A gripped wheel rim is turned by hand about two hubs, and at each hub a steel rocker, a plate 8 mm thick standing on edge with a flat 44 mm long, has to be joined to the hub's 20 mm shaft, whose end is necked to 18 mm over 5 mm. On its other face the joining part carries a friction disc of 48 mm, driven by two 3 mm pins at 19.5 mm radius, at 225 and 315 degrees. Angles are counted anticlockwise as seen from the rocker, and 90 degrees points up the arm when the rim is upright. It must also end the turn at 90 degrees each way from upright against a fixed screw head, 10 mm across, at 30 mm radius and 115 degrees, which overlaps only the 3 mm of the part's thickness next to the friction disc; a hand may push the rim into that stop with 200 N at 247 mm from the axis, and two hubs on each of 40 tools a year make 80.

Rocker and shaft are both steel and meet here, so this is a weldable S355 plate, laser-cut to outline with only the pin holes drilled afterwards. The disc is 48 mm across to back the whole friction disc, and passes the screw head with 1 mm to spare.

At 8 mm thick, the 18.2 mm centre hole takes the shaft's 5 mm neck and leaves a 3 mm well for the weld on the rocker's side. The friction side stays flat.

Two lugs reach out to 33 mm radius and make the stops. Their faces stand 99.6 degrees from the screw: 90 for the turn and 9.6 for half the head. If one lug takes the whole push, it sees 200 x 247 / 29.6 = 1.67 kN. At its root, 7.5 mm wide and 5.6 mm from the contact, that is about 125 MPa in bending. The screw head meets only 3 mm of the 8 mm thickness, so the push lies 2.5 mm off the middle and also twists the root with 4.2 N m, about 44 MPa in shear. Together that is about 146 MPa, against a yield of 355.

The model, in OpenSCAD:

```openscad
// Rocker disc. Its two lugs meet the head of the stop screw.
//
// The friction side lies on z = 0; the rocker is welded on z = 8, along Y.

$fn = 96;
eps = 0.01;

function polar(radius, degrees) = [radius * cos(degrees), radius * sin(degrees)];

ROCKER_SWING = 90;
DISC_D = 48;
DISC_T = 8;
HUB_NECK = 18;
DRIVE_PIN_D = 3;
DRIVE_PIN_ATS = [for (a = [225, 315]) polar(19.5, a)];
STOP_R = 30;
STOP_ANGLE = 115;
STOP_HEAD = 10;

free = ROCKER_SWING + asin(STOP_HEAD / 2 / STOP_R);

module disc_profile() {
    difference() {
        union() {
            circle(d = DISC_D);
            for (first = [STOP_ANGLE + free, STOP_ANGLE - free - 18])
                polygon([[0, 0], polar(STOP_R + 3, first), polar(STOP_R + 3, first + 18)]);
        }
        circle(r = HUB_NECK / 2 + 0.1);
    }
}

module disc() {
    difference() {
        linear_extrude(height = DISC_T)
            disc_profile();
        for (at = DRIVE_PIN_ATS)
            translate([at[0], at[1], -eps])
                cylinder(d = DRIVE_PIN_D, h = DISC_T + 2 * eps);
    }
}

disc();
```
